The rear half of a toy robot's round head closes on the front half in the plane of the neck's axis, where the seam is a circle of 20.3 mm radius about z 57.9 (heights from the floor), cut off by a chin that rises 4° outward from z 46.2 on the axis to corners of 2.5 mm radius, with half of a 13 mm ear on each side, whose axis dips 3° from the circle's centre. The front has 1.5 mm pins at x ±16.4, z 51, and a boss for a 1.7 × 6 mm screw at z 64.5 that ends 4 mm ahead of the seam. Together the halves turn on an 8 mm neck under a 10.6 mm flange that tops out at z 49.8, braked by a silicone plug of 2 × 4 mm. At the crown this half holds a 7 × 6 × 2.8 mm receiver with its foot at z 73.7, and half of a lens 6.8 mm wide and 17.6 mm long; a child may lean on it with 50 N, and 200,000 are needed a year.

Apart from the screw's hole, all openings lie on the seam: half the neck's hole, half the lens's slot and the sockets for the pins. The half can then be moulded in ABS with a straight pull, with 1.2 mm walls and the ears hollowed from inside.

The screw's tube runs from the back wall to 4 mm past the seam, where it meets the front's boss. A pin in the mould's outer half forms its counterbore. A shelf carries the receiver.

The plug's pocket grips only the last 1.6 mm of its foot. The other 2.4 mm is squeezed by 0.5 mm against the neck's flange and has room to bulge.

A lean comes down the back wall and must reach the neck. Two gussets, 1 mm thick and 0.4 mm clear of the flange, tie wall and floor together there. I estimate a margin of about 2.3 on yield for a brief lean, still to be tested.

CAD program (build123d, mm):

```python
"""Helmet back."""

import math
from functools import cache
from build123d import *

WALL = 1.2
RIB = 1.0
BOSS_DRAFT = 0.6
CLEAR = 1.9
HEAD_BORE = 3.6
TUBE = 5.6
PIN, PIN_L, PIN_BOSS = 1.5, 2.2, 3.6  # locating pins between shells
PLUG_D, PLUG_L, PLUG_SQUEEZE, PLUG_BOSS = 2, 4, 0.5, 4.2  # silicone plugs of 50 Shore A that brake neck and shoulders
PLUG_SEAT, PLUG_ROOM = 1.6, 2.4  # a pocket grips only the plug's foot, and leaves the rest room to bulge
HEAD_R, HEAD_Z = 20.3, 57.9
CHEEK = [(1, 0), (1, 0.5), (0.75, 1.06), (0, 1.06)]  # the front half's plan from ear to nose, as a Bezier curve in radii
CHIN_Z, CHIN_SLOPE, CHIN_R = 46.2, 4, 2.5
CREST_W = 6.8
LENS_END = 8.8
LENS_SLOT = 7.8
LENS_SEAT = 76.2
LENS_HOOK = 74.8
EAR_D, EAR_DROP = 13, 3  # the ears' axes dip 3 degrees from the helmet's middle
EAR = [(0, 17), (EAR_D / 2, 17), (EAR_D / 2, 21, 0.8), (3.8, 21.7), (3.5, 22.15, 0.4), (0, 22.4)]  # radius, and height from the helmet's middle
EAR_HOLLOW = [(0, 17), (5.3, 17), (5.1, 19.9, 0.5), (0, 21.1)]
HEAD_SCREW_Y, HEAD_SCREW_Z = -4, 64.5
HEAD_PINS = [(-16.4, 51), (16.4, 51)]
SHELF_Z = 73.7
RECEIVER_W = 6
NECK_D = 8
NECK_FLANGE = 10.6
NECK_PLUG = (0, 49.1)
NAPE_RIB, NAPE_RIB_EDGE = NECK_FLANGE / 2 + 0.4, [(-1, 51), (15, 52, 12), (15, 75), (-1, 75)]
FRONT, SIDE, PLAN = Plane.XZ, Plane.YZ, Plane.XY  # depths count toward -y, +x and +z
CUT, KEEP = Mode.SUBTRACT, Mode.INTERSECT
LEFT = 1
RIGHT = -1
AFT = -1


def tan(degrees):
    return math.tan(math.radians(degrees))


def box(x0, x1, y0, y1, radius=0):
    """The corners of a rectangle."""
    (x0, x1), (y0, y1) = sorted((x0, x1)), sorted((y0, y1))
    return [(x0, y0, radius), (x1, y0, radius), (x1, y1, radius), (x0, y1, radius)]


def side_of(a, b, bulge):
    """For the line or arc from a to b: how far a point lies outside it, and its outward direction there."""
    out = (b - a) / abs(b - a) * -1j
    if not bulge:
        return lambda p: (((p - a) / out).real, out)
    radius = (abs(b - a) ** 2 / 4 + bulge**2) / (2 * bulge)
    centre, way = (a + b) / 2 + out * (bulge - radius), math.copysign(1, bulge)
    return lambda p: (way * abs(p - centre) - radius, way * (p - centre) / abs(p - centre))


def meeting(first, second, near, inset):
    """Where two sides meet once both are moved in by inset."""
    for _ in range(12):
        (d1, n1), (d2, n2) = first(near), second(near)
        turn = (n2 / n1).imag
        near += 1j * ((d1 + inset) * n2 - (d2 + inset) * n1) / turn if abs(turn) > 0.02 else -(d1 + inset) * n1
    return near


def outline(corners, inset=0.0):
    """A face through corners (x, y, corner radius, bulge of the next side); bulges and insets need them anticlockwise."""
    corners = [(complex(c[0], c[1]), *(*c, 0, 0)[2:4]) for c in corners]
    sides = [side_of(a[0], b[0], a[2]) for a, b in zip(corners, corners[1:] + corners[:1])]
    bends = []
    for k, (point, radius, _) in enumerate(corners):
        before, after = sides[k - 1], sides[k]
        way = math.copysign(1, (after(point)[1] / before(point)[1]).imag)
        radius = radius and way * max(radius - way * inset, 0.1)
        centre = meeting(before, after, point, inset + radius)
        n1, n2 = before(centre)[1], after(centre)[1]
        bends.append([centre + radius * n for n in (n1, (n1 + n2) / abs(n1 + n2), n2)])
    spots = lambda *points: [(p.real, p.imag) for p in points]
    edges = []
    for (_, radius, bulge), side, bend, following in zip(corners, sides, bends, bends[1:] + bends[:1]):
        a, b = bend[2], following[0]
        crest = (a + b) / 2 + 1j * (a - b) / abs(a - b) * bulge
        off, out = side(crest)
        edges += [Edge.make_three_point_arc(*spots(*bend))] if radius else []
        edges.append(Edge.make_three_point_arc(*spots(a, crest - (off + inset) * out, b)) if bulge else Edge.make_line(*spots(a, b)))
    return Face(Wire(edges))


def prism(plane, corners, start, end, draft=0.0, inset=0.0):
    """An outline drawn at depth start and extruded to depth end; a draft narrows it on the way, a negative one widens it."""
    face = plane.offset(start) * outline(corners, inset)
    if not draft:
        return Solid.extrude(face, plane.z_dir * (end - start))
    far = plane.offset(end) * outline(corners, inset + abs(end - start) * tan(draft))
    return Solid.make_loft([face.outer_wire(), far.outer_wire()], ruled=True)


def rod(plane, at, d, start, end, draft=0.0):
    """A round of diameter d at depth start, running to depth end."""
    base = Plane(plane.from_local_coords((*at, start)), plane.x_dir, plane.z_dir * (end - start))
    length = abs(end - start)
    return Solid.make_cone(d / 2, d / 2 - length * tan(draft), length, base) if draft else Solid.make_cylinder(d / 2, length, base)


def turned(corners, plane=PLAN, at=(0, 0)):
    """A profile of (radius, depth) revolved about the plane's normal."""
    origin = plane.from_local_coords((*at, 0))
    return Solid.revolve(Plane(origin, plane.x_dir, -plane.y_dir) * outline(corners), 360, Axis(origin, plane.z_dir))


def pad(*sizes, mode=Mode.ADD, **more):
    """Feature: an extruded outline."""
    add(prism(*sizes, **more), mode=mode)


def peg(*sizes, mode=Mode.ADD, **more):
    """Feature: a boss, or with mode CUT a hole."""
    add(rod(*sizes, **more), mode=mode)


def socket(plane, at, d, start, end, draft=0.0):
    """Feature: a hole with a lead-in at its mouth; with a draft, d holds half way down."""
    lead, taper = math.copysign(0.3, end - start), abs(end - start) / 2 * tan(draft)
    add(turned([(0, start), (d / 2 + taper + 0.15, start), (d / 2 + taper, start + lead), (d / 2 - taper, end), (0, end)], plane, at), mode=CUT)


def counterbore(plane, at, seat, outside):
    """Feature: a screw's way from the outside down to a floor that lies on depth seat."""
    floor = seat + math.copysign(WALL, outside - seat)
    peg(plane, at, HEAD_BORE, floor, outside, -BOSS_DRAFT, mode=CUT)
    peg(plane, at, CLEAR, floor, seat, mode=CUT)


def plug_pocket(at, flange):
    """Feature: the pocket of a friction plug that presses on a flange from behind."""
    floor = PLUG_SQUEEZE - flange / 2 - PLUG_L
    peg(FRONT, at, PLUG_ROOM, floor + PLUG_SEAT, -flange / 2 - 0.3, -BOSS_DRAFT, mode=CUT)
    socket(FRONT, at, PLUG_D - 0.1, floor + PLUG_SEAT, floor, BOSS_DRAFT)


def cheek(edge, side):
    """A line or arc of the helmet's profile, carried round from an ear to the nose."""
    weight, middle = math.cos(math.radians((edge % 0).get_angle(edge % 1)) / 2), (edge @ 0 + edge @ 1) / 2
    poles = edge @ 0, middle + (edge @ 0.5 - middle) * (1 + 1 / weight), edge @ 1
    net = [[(side * x * pole.X, -y * pole.X, pole.Y) for x, y in CHEEK] for pole in poles]
    return Face.make_bezier_surface(net, [[w] * len(CHEEK) for w in (1, weight, 1)])


@cache
def helmet(half, inset=0.0):
    """The front or rear half of the helmet's outer body."""
    floor = CHIN_Z + inset
    profile = Face(Wire.make_circle(HEAD_R - inset, Plane((0, HEAD_Z), (-1, 0, 0), (0, 0, 1))))
    profile = (profile & outline([(0, floor), (30, floor + 30 * tan(CHIN_SLOPE)), (30, 90), (0, 90)])).face()
    profile = profile.fillet_2d(CHIN_R - inset, [profile.vertices().sort_by(Axis.X)[-1]])
    if half == AFT:
        return Solid.revolve(FRONT * profile, 180, Axis.Z)
    rim = [edge for edge in profile.edges() if edge.center().X > 1]
    seam = FRONT * Face(Wire(rim + [edge.mirror(SIDE) for edge in rim]))
    return Solid(Shell([seam, *(cheek(edge, side) for edge in rim for side in (LEFT, RIGHT))]))


def lens_slot(half):
    """The slot of the crown lens, with the flat that its lip lies on."""
    wide = CREST_W / 2 + 0.2
    steps = (LENS_HOOK, LENS_SLOT), (LENS_SEAT - 0.1, LENS_END + 0.1)
    return [prism(FRONT, box(-wide, wide, z, HEAD_Z + 25), 0, half * end, BOSS_DRAFT) for z, end in steps]


def ears(profile, half):
    """The halves of both ears, or of the hollows behind them, on one side of the helmet's seam."""
    planes = [Plane((0, 0, HEAD_Z), (0, 0, 1), (side, 0, 0)).rotated((0, side * EAR_DROP, 0)) for side in (LEFT, RIGHT)]
    return [turned(profile, plane) & prism(FRONT, box(-25, 25, CHIN_Z, HEAD_Z + 10), 0, half * 10) for plane in planes]


def helmet_shell(half):
    """One half of the helmet's wall, with its half of each ear."""
    return (helmet(half) + ears(EAR, half)) - helmet(half, WALL) - ears(EAR_HOLLOW, half)


def helmet_openings(half):
    """Features that the two halves share on their seam: the neck's hole and the slot of the crown lens."""
    add(lens_slot(half), mode=CUT)
    peg(PLAN, (0, 0), NECK_D + 0.2, CHIN_Z - 1, CHIN_Z + 3, mode=CUT)


shelf = box(-RECEIVER_W / 2, RECEIVER_W / 2, SHELF_Z - WALL, SHELF_Z)
with BuildPart() as shell:
    peg(FRONT, (0, HEAD_SCREW_Z), TUBE, 0, -22, -BOSS_DRAFT)
    pad(FRONT, shelf, 0, -22, -BOSS_DRAFT)  # the receiver's shelf
    for at in HEAD_PINS:
        peg(FRONT, at, PIN_BOSS, 0, -20, -BOSS_DRAFT)
    peg(FRONT, NECK_PLUG, PLUG_BOSS, -NECK_FLANGE / 2 - 0.3, -20, -BOSS_DRAFT)
    for side in (LEFT, RIGHT):  # gussets that carry a push on the crown from the wall to the neck
        gusset = prism(FRONT, box(side * NAPE_RIB, side * (NAPE_RIB + RIB), CHIN_Z, HEAD_Z + 10), 0, -22, -BOSS_DRAFT)
        add(gusset - prism(SIDE, NAPE_RIB_EDGE, -9, 9))
    add(helmet(AFT, WALL / 2), mode=KEEP)
    add(helmet_shell(AFT))
    peg(FRONT, (0, HEAD_SCREW_Z), TUBE, 0, -HEAD_SCREW_Y, BOSS_DRAFT)
    pad(FRONT, shelf, 0, RECEIVER_W / 2, BOSS_DRAFT)
    counterbore(FRONT, (0, HEAD_SCREW_Z), -HEAD_SCREW_Y, -22)
    for at in HEAD_PINS:
        socket(FRONT, at, PIN + 0.1, 0, -PIN_L - 1)
    plug_pocket(NECK_PLUG, NECK_FLANGE)
    peg(FRONT, NECK_PLUG, 1.3, -NECK_FLANGE / 2, -15, BOSS_DRAFT, mode=CUT)  # cores the pocket's boss
    helmet_openings(AFT)

result = shell.part
```
